- One of two hinged jaws that reach round a splined post and draw a toolholder back against it. Datum: the post's axis and the lathe's slide.
- Holder: a keyhole groove for a bar just under 7 mm, centred 23 mm ahead and 30.4 mm to the side. Its 3 mm slot runs back and outwards at 13°, and the pull of up to 12 kN lies along it. The holder slides on from above.
- Post: tooth tips on 61 mm diameter. A groove 3.4 mm wide at height 22.5 guides a 3 x 12 spring pin carried by this jaw.
- Hinge shaft, 41.5 mm behind the axis: journals of 11.96 mm below height 11.5 and 16.96 mm above 34.5, with a shoulder resting at 11.5.
- The opposite jaw's eye, 13 mm in radius, fills heights 11.65 to 33.85 between them and is drawn up to 1.4 mm towards this jaw.
- A cover's edge, inner radius 37.4 mm, hangs to height 42.3 and must limit how far the jaw spreads.
- Nothing beyond 60 mm from the axis. 3,000 a year.

Taking moments about the post's axis, 12 kN at the bar needs 12 × 34.8 / 41.5 = 10 kN at the hinge. The two add up to a push on the post 132° round from the front, so the jaw should bear there. I give it a hollow of 31.05 mm radius, shifted 0.5 mm, which meets the tooth tips at that angle with 0.05 mm of play when slack.

The hooked section runs straight from height 4 to 42, so form cutters can mill it along its height. The blank is a drop forging in 42CrMo4 with stock on web and bar, since forging cannot hold the 0.1 mm a side that the slot leaves the web. The forging is hardened and tempered before milling, to the strength worked out below, at which it can still be cut; quenched after milling, the web could warp by more than that 0.1 mm. The hollow and bores are ground last. The web is 2.8 mm thick to pass the slot and carries 12,000 / (2.8 × 38) = 113 N/mm² in tension, before bending. The shell works harder where it bears on the post: the hinge's 10 kN acts 18.5 mm from the middle of a section 7.6 mm thick, which makes 10,000 × 18.5 × 6 / (38 × 7.6²) = 510 N/mm² in bending. The steel must therefore be hardened and tempered to a yield point of at least 750 N/mm², which 42CrMo4 reaches at this size. The 6.8 mm bar has domed ends to lead the holder on.

Two lugs, 7.5 and 8 mm high, take the journals in 12 and 17 mm bores. An upstand of 36 mm radius reaches under the cover, whose edge stops it after 1.4 mm.

The model, in CadQuery:

```python
"""Fork jaw."""

from math import acos, cos, radians, sin
import cadquery as cq

BODY_D = 61
GROOVE_Z = 22.5
HINGE_X, BOSS_R, SHELL_R = -41.5, 13, 38
JAW_Z0, JAW_Z1 = 4, 42
HEEL_ANGLE = 132  # each jaw bears on the tooth tips here, which puts the bar's pull along the web
HEEL_PLAY, HOLLOW_SHIFT = 0.05, 0.5  # play when slack; the ground hollow beds on two or three teeth
HOLLOW_R = BODY_D / 2 + HOLLOW_SHIFT + HEEL_PLAY
HOLLOW_AT = (-HOLLOW_SHIFT * cos(radians(HEEL_ANGLE)), HOLLOW_SHIFT * sin(radians(HEEL_ANGLE)))
BAR_X, BAR_Y, BAR_D, BAR_TOP = 23, 30.4, 6.8, 48  # goes into the size A toolholder's keyhole grooves
DOME_R = 3  # a stock corner-rounding cutter's radius
BAR_Z0 = JAW_Z0 - DOME_R
WEB_L, WEB_T, WEB_ANGLE = 11.5, 2.8, -13
NECK_R = 1.3
SLOT_Z0 = 11.5
SLOT_Z1 = 34
LUG_ROOT = BOSS_R + 2.2
RIM_R, RIM_X0, RIM_X1, RIM_TOP = 36, -10, 5, 44  # the cover's edge laps it
PIN_D = 3
PIN_L = 12
PIN_X = 5
UPPER_D = 17
LOWER_D = 12
LEAD_IN = 0.4
WIDE = 120


def post(d, z0, z1, x=0, y=0):
    """An upright cylinder from z0 to z1."""
    return cq.Workplane("XY", origin=(x, y, z0)).circle(d / 2).extrude(z1 - z0)


def jaw_body(hollow):
    """Boss, shell, web and bar of the fork jaw."""
    height, half, flare = JAW_Z1 - JAW_Z0, WEB_T / 2, 4
    a = acos((SHELL_R - BOSS_R) / HINGE_X)
    x0, y0, x1, y1 = HINGE_X + BOSS_R * cos(a), BOSS_R * sin(a), SHELL_R * cos(a), SHELL_R * sin(a)
    shell = (
        cq.Workplane("XY", origin=(0, 0, JAW_Z0))
        .moveTo(SHELL_R, 0)
        .threePointArc((0, -SHELL_R), (x1, -y1))
        .lineTo(x0, -y0)
        .threePointArc((HINGE_X - BOSS_R, 0), (HINGE_X + BOSS_R, 0))
        .close()
        .extrude(height)
    )
    at_bar = cq.Workplane("XY", origin=(BAR_X, -BAR_Y, JAW_Z0)).transformed(rotate=(0, 0, -WEB_ANGLE))
    clearance = at_bar.polyline([
        (-WEB_L - flare, -half - flare), (-WEB_L, -half), (-WEB_L, half), (-WEB_L - flare, half + flare),
        (0, SHELL_R), (SHELL_R, SHELL_R), (SHELL_R, -half - flare),
    ]).close().extrude(height)
    web = at_bar.moveTo(-WEB_L / 2, 0).rect(WEB_L, WEB_T).extrude(height)
    return (
        shell.cut(hollow)
        .cut(clearance)
        .union(web)
        .union(post(BAR_D, JAW_Z0, JAW_Z1, BAR_X, -BAR_Y))
        .edges("|Z")
        .filter(lambda e: 0 < e.Center().x < BAR_X)  # both ends of the web and the shoulders
        .fillet(NECK_R)
    )


def rim(hollow):
    height = RIM_TOP - JAW_Z1
    window = (
        cq.Workplane("XY", origin=((RIM_X0 + RIM_X1) / 2, -RIM_R, JAW_Z1))
        .rect(RIM_X1 - RIM_X0, RIM_R)
        .extrude(height)
    )
    return post(2 * RIM_R, JAW_Z1, RIM_TOP).intersect(window).cut(hollow)


def jaw_blank():
    """Shell, domed bar, rim and the hole for the guide pin."""
    hollow = post(2 * HOLLOW_R, JAW_Z0, RIM_TOP, *HOLLOW_AT)
    bar = post(BAR_D, BAR_Z0, BAR_TOP, BAR_X, -BAR_Y).edges("%CIRCLE").fillet(DOME_R)
    pin_hole = (
        cq.Workplane("XZ", origin=(PIN_X, -SHELL_R, GROOVE_Z))
        .circle(PIN_D / 2)
        .extrude(-PIN_L)
    )
    return jaw_body(hollow).union(bar).union(rim(hollow)).cut(pin_hole)


slot = (
    cq.Workplane("XY", origin=(0, WIDE / 2 - LUG_ROOT, SLOT_Z0))
    .rect(WIDE, WIDE)
    .extrude(SLOT_Z1 - SLOT_Z0)
)

result = (
    jaw_blank()
    .cut(slot)
    .copyWorkplane(cq.Workplane("XY", origin=(0, 0, JAW_Z1)))
    .pushPoints([(HINGE_X, 0)])
    .hole(LOWER_D)
    .pushPoints([(HINGE_X, 0)])
    .cskHole(UPPER_D, UPPER_D + 2 * LEAD_IN, 90, depth=JAW_Z1 - GROOVE_Z)
)
```
